Customers bolt their tools to this part, the last one of a robot arm. It is driven by a reducer.

Datum: the reducer's output face; angles about its axis.
- Output: 94 mm spigot, 9 mm long behind the datum. Round it the reducer's case stands still; its screw heads, on a 120 mm circle, reach to 5 mm behind the datum. M6 threads, 13.5 mm deep: nine on radius 40 at 0°, 120° and 240°, each also ±20°; six on radius 24 at ±18° from the same angles.
- Tool face: 36 mm ahead, to ISO 9409-1-100-6-M8. That is 125 mm outside, a 63 mm recess, six M8 on a 100 mm circle from 30°, and an 8 mm pin at 60°.
- A zero mark, a pressed 8 mm pin 12 mm long, has its top at radius 64, at 180° and 9 mm ahead.
- A rubber sealing plug for a 14.5 mm bore closes the middle from the tool side.
- Load: 60 kg, centred 150 mm beyond the tool face; peak torque 610 N m.
- Tools are changed often, in dust and splashes.
- 400 a year.

The M8 threads are used at every tool change, and would soon wear in aluminium. So the flange is 42CrMo4, turned and then drilled, and blackened. It costs some payload: steel weighs nearly three times as much.

All the reducer's fifteen threads are used. At 10 kN a screw and friction of 0.15 they hold 0.15 × 10,000 × (9 × 0.040 + 6 × 0.024) = 756 N m, above the 610 N m peak, without relying on a pin.

The heads must be below the tool face. Counterbores 16 mm deep from the face, and 10 mm deep from the recess, bring every head to the same level, 20 mm from the reducer. So one length, M6 × 30, serves for both circles and has 10 mm of thread. The tightest wall, between neighbouring counterbores on the outer circle, is 2.9 mm.

A rim 3 mm deep centres the flange on the 94 mm spigot, and turns 2 mm clear of the case's screw heads. A side hole 10.5 mm deep holds the zero mark 1.5 mm proud. A 14.5 mm bore goes through the middle, and the plug keeps dust and splashes out of it.

CAD program (FreeCAD, mm):

```python
"""Tool flange."""

import math
import FreeCAD as App
import Part
from FreeCAD import Vector

X, Z = Vector(1, 0, 0), Vector(0, 0, 1)


def polar(r, angle):
    return r * math.cos(math.radians(angle)), r * math.sin(math.radians(angle))


def circle_of(pcd, count, start=0.0):
    return tuple(polar(pcd / 2, start + 360 * k / count) for k in range(count))


FLANGE_L = 170
PITCH = {8: 1.25}
CLEAR = {6: 6.6}
GAUGE_GAP = 4
NOTCH_D = 8
NOTCH_L = 12
THREE_GROUPS = tuple(polar(40, 120 * k + a) for k in range(3) for a in (-20, 0, 20)) + tuple(polar(24, 120 * k + a) for k in range(3) for a in (-18, 18))
REDUCER_CARRIER_D, REDUCER_OUT = 94, 24
A6_SEAT_X = 110
PLUG_BORE = 14.5
A6_FACE_X = A6_SEAT_X + REDUCER_OUT
A6_GAUGE_X = 143
HOLDER_PAD_Y = -68
FLANGE_T, FLANGE_D, FLANGE_RECESS, FLANGE_PCD = FLANGE_L - A6_FACE_X, 125, 63, 100  # ISO 9409-1-100-6-M8
EDGE = 1
FLANGE_SCREWS, FLANGE_PIN = circle_of(FLANGE_PCD, 6, 30), [polar(FLANGE_PCD / 2, 60)]
NOTCH_PROUD = -HOLDER_PAD_Y - GAUGE_GAP - FLANGE_D / 2


def spun(points):
    """Revolves a section of points (r, z) about the z axis."""
    corners = [Vector(r, 0, z) for r, z in points]
    face = Part.Face(Part.makePolygon(corners + corners[:1]))
    return face.revolve(Vector(0, 0, 0), Z, 360)


def drilled(d, depth, kind):
    """The drill's size, and how deep its full diameter goes."""
    if kind == "ream":
        return round(d - 0.2, 1), depth + 0.5
    return round(d - PITCH[d] + 0.01, 1), depth + 2 * PITCH[d]


def holes(spots, out, d, depth, kind="drill", sink=None):
    """The cutters of a row of holes; sink is a counterbore (d, depth)."""
    mouth = [(d / 2, 1)]
    if sink:
        mouth = [(sink[0] / 2, 1), (sink[0] / 2, -sink[1]), (d / 2, -sink[1])]
    if kind == "drill":
        end = [(d / 2, -depth - 1), (0, -depth - 1)]
    else:
        core, deep = drilled(d, depth, kind)
        end = [(d / 2, -depth), (core / 2, -depth), (core / 2, -deep), (0, -deep - 0.3 * core)]
    tool = spun([(0, 1)] + mouth + end)
    turn = App.Rotation(Z, out)
    return [tool.transformed(App.Placement(spot, turn).toMatrix()) for spot in spots]


def spread(z, spots):
    """A flat pattern laid at a height."""
    return [Vector(x, y, z) for x, y in spots]


# the turned section, with its edges chamfered
outside = [
    (FLANGE_D / 2 - EDGE, -3),
    (FLANGE_D / 2, -3 + EDGE),
    (FLANGE_D / 2, FLANGE_T - EDGE),
    (FLANGE_D / 2 - EDGE, FLANGE_T),
]
inside = [
    (REDUCER_CARRIER_D / 2 + EDGE, -3),
    (REDUCER_CARRIER_D / 2, -3 + EDGE),
    (REDUCER_CARRIER_D / 2, 0),
    (PLUG_BORE / 2 + EDGE, 0),
    (PLUG_BORE / 2, EDGE),
    (PLUG_BORE / 2, FLANGE_T - 6 - EDGE),
    (PLUG_BORE / 2 + EDGE, FLANGE_T - 6),
    (FLANGE_RECESS / 2, FLANGE_T - 6),
    (FLANGE_RECESS / 2, FLANGE_T - EDGE),
    (FLANGE_RECESS / 2 + EDGE, FLANGE_T),
]
flange = spun(outside + inside[::-1])

tools = holes(spread(FLANGE_T, THREE_GROUPS[:9]), Z, CLEAR[6], FLANGE_T, sink=(11, 16))
tools += holes(spread(FLANGE_T - 6, THREE_GROUPS[9:]), Z, CLEAR[6], FLANGE_T - 6, sink=(11, 10))
tools += holes(spread(FLANGE_T, FLANGE_SCREWS), Z, 8, 14, "tap")
tools += holes(spread(FLANGE_T, FLANGE_PIN), Z, 8, 9, "ream")
# the press fit for a notch pin whose top stands proud
notch = Vector(HOLDER_PAD_Y + GAUGE_GAP + NOTCH_PROUD, 0, A6_GAUGE_X - A6_FACE_X)
tools += holes([notch], -X, NOTCH_D - 0.03, NOTCH_L - NOTCH_PROUD, "ream")

result = flange.cut(tools)
Part.show(result)
```
